A flared plastic tube has to be clamped on the nose of a chemical fitting, by hand or with a 21 mm open spanner. Design the threaded piece that does it; 60,000 are needed a year.

Lengths run outward from the fitting's stop face, a ring 19.6 mm across:

- Male thread 5/8-20 UN, from 0.5 to 11.4 mm.
- Nose tip at 24.4 mm: a 45 degree cone, 7.5 mm at its small end.
- Tube 9.525 mm outside. Its flare is 12.3 to 12.7 mm outside, with a 1.35 mm wall on the slope.
- Finger tight, the piece stands about 1.1 mm off the stop face, which it may reach when overtightened.
- Torque up to 2 N m; thrust up to 1.1 kN.
- At most 28 mm across, to clear the same piece on a leg at right angles.
- Acid, base and solvent fumes; tube from -40 to 175 C.

Seat position comes first. The flare's wall adds 1.35 × √2 = 1.91 mm along the axis, so the seat's 9.9 mm small end lies 24.4 + 1.91 − 1.2 − 1.1 = 24.0 mm from the mouth. Its half angle is 50 degrees against the flare's 45, so it presses at the small end first. Radii of 0.8 and 2.5 mm keep the seat's edges off the tube.

A 12.9 mm holding bore keeps the flare's shoulder from swelling, and the far end guides the tube at 9.8 mm.

PFA stands the fumes and heat, and can be injection moulded on an unscrewing core. The 24 grip grooves run out at the mouth, so they leave the mould straight and keep the piece from turning with the core. The barrel is 25.6 mm across, with about 4 mm of wall under the grooves. The thread runs on to 19.5 mm to keep that wall even, and six pockets, 3 mm deep, thin the 21 mm hexagon.

The model, in CadQuery:

```python
"""Nut. Its lengths run along Z from its mouth, which meets the fitting's stop face at HOME.

COLLAR_AT, NOSE_TIP and HOME run from the centre of the fitting's corner, 14.5 mm behind that face.
"""

from math import cos, radians, sin, sqrt, tan
import cadquery as cq

DRAFT = 0.6  # degrees
SLOPE = tan(radians(DRAFT))
ROOT_R = 0.5  # inside corners that carry the clamping load
FLARE_WALL = 1.35  # on the flare's slope
DRAW_UP = 1.1  # gap from mouth to stop face when finger tight
THREAD_D = 15.875
THREAD_LEAD = 0.8  # chamfer at its start
COLLAR_AT = 12.5
COLLAR_T = 2
NOSE_TIP = 38.9
TIP_D = 7.5
NUT_D, NUT_L = 25.6, 33.5
SHOULDER_AT, SHOULDER_R = 22, 2
GROOVES, GROOVE_W, GROOVE_L, GROOVE_ROOT_D = 24, 1.8, 17, 23.8
HEX_AF, HEX_TOP = 21, 28.5  # for a 21 mm spanner
HEX_WALL, POCKET_DEPTH, POCKET_R = 1.4, 3, 0.4
SLEEVE_D = 13.3
GUIDE_D = 9.8  # slides and turns on a 3/8 in tube
NUT_THREAD_TO = 19.5  # runs on past the fitting's thread, to keep the wall even
HOLD_D, HOLD_LEAD = 12.9, 0.7  # holding bore, which just turns on the thickest flare
SEAT_D, SEAT_ANGLE = 9.9, 50  # small end and half angle of the cone that clamps and retains the flare's slope
SEAT_EDGE_R, SEAT_BLEND_R = 0.8, 2.5  # round it into the tube bore and the holding bore
HOME = COLLAR_AT + COLLAR_T
WIDEST_AT = SHOULDER_AT - SHOULDER_R
SEAT_AT = NOSE_TIP + FLARE_WALL * sqrt(2) - (SEAT_D - TIP_D) / 2 - HOME - DRAW_UP


def make_nut_room():
    """The inside of the nut: countersink, thread, lead-in, holding bore, seat, tube bore."""
    seat_from = SEAT_AT - (HOLD_D - SEAT_D) / 2 / tan(radians(SEAT_ANGLE))
    hold_from = NUT_THREAD_TO + HOLD_LEAD
    thread_end, blend, edge = (THREAD_D / 2, NUT_THREAD_TO), (HOLD_D / 2, seat_from), (SEAT_D / 2, SEAT_AT)
    section = cq.Sketch().polygon(
        [
            (0, 0),
            (THREAD_D / 2 + THREAD_LEAD, 0),
            (THREAD_D / 2, THREAD_LEAD),
            thread_end,
            (HOLD_D / 2 + HOLD_LEAD, NUT_THREAD_TO),
            (HOLD_D / 2 + SLOPE * (seat_from - hold_from), hold_from),
            blend,
            edge,
            (GUIDE_D / 2, NUT_L),
            (0, NUT_L),
            (0, 0),
        ]
    )
    for corner, radius in ((thread_end, ROOT_R), (blend, SEAT_BLEND_R), (edge, SEAT_EDGE_R)):
        nearest = cq.selectors.NearestToPointSelector((*corner, 0))
        section = section.reset().vertices(nearest).fillet(radius).reset()
    return cq.Workplane("XZ").placeSketch(section).revolve(360, (0, 0, 0), (0, 1, 0))


room = make_nut_room()

# Barrel, with a round shoulder
nut = (
    cq.Workplane("XZ")
    .moveTo(0, 0)
    .lineTo(NUT_D / 2 - SLOPE * WIDEST_AT, 0)
    .lineTo(NUT_D / 2, WIDEST_AT)
    .threePointArc(
        (NUT_D / 2 - SHOULDER_R + SHOULDER_R * sqrt(0.5), WIDEST_AT + SHOULDER_R * sqrt(0.5)),
        (NUT_D / 2 - SHOULDER_R, SHOULDER_AT),
    )
    .lineTo(0, SHOULDER_AT)
    .close()
    .revolve(360, (0, 0, 0), (0, 1, 0))
)

# Grip grooves, open toward the mouth
grooves = (
    cq.Sketch()
    .parray(NUT_D / 2, 0, 360, GROOVES)
    .rect(2 * GROOVE_W, GROOVE_W)
    .reset()
    .circle(GROOVE_ROOT_D / 2, mode="s")
    .clean()
)
nut = nut.cut(cq.Workplane("XY").placeSketch(grooves).extrude(GROOVE_L, taper=DRAFT))

# Hexagon and sleeve
hexagon = (
    cq.Workplane("XY", origin=(0, 0, WIDEST_AT))
    .polygon(6, HEX_AF / cos(radians(30)))
    .extrude(HEX_TOP - WIDEST_AT, taper=DRAFT)
)
sleeve = (
    cq.Workplane("XY", origin=(0, 0, HEX_TOP))
    .circle(SLEEVE_D / 2)
    .extrude(NUT_L - HEX_TOP, taper=DRAFT)
)
nut = nut.union(hexagon).union(sleeve)

# Six pockets, which leave a web to each corner
pocket_corner = (HEX_AF / 2 - HEX_WALL) / cos(radians(30))
corners = [(pocket_corner * cos(radians(60 * i)), pocket_corner * sin(radians(60 * i))) for i in range(6)]
pockets = (
    cq.Sketch()
    .polygon(corners + corners[:1])
    .circle(SLEEVE_D / 2, mode="s")
    .parray(HEX_AF / 2, 0, 360, 6)
    .rect(HEX_AF / 2, HEX_WALL, mode="s")
    .reset()
    .vertices()
    .fillet(POCKET_R)
    .reset()
)
nut = nut.cut(
    cq.Workplane("XY", origin=(0, 0, HEX_TOP)).placeSketch(pockets).extrude(-POCKET_DEPTH, taper=DRAFT)
)

result = nut.cut(room)
```
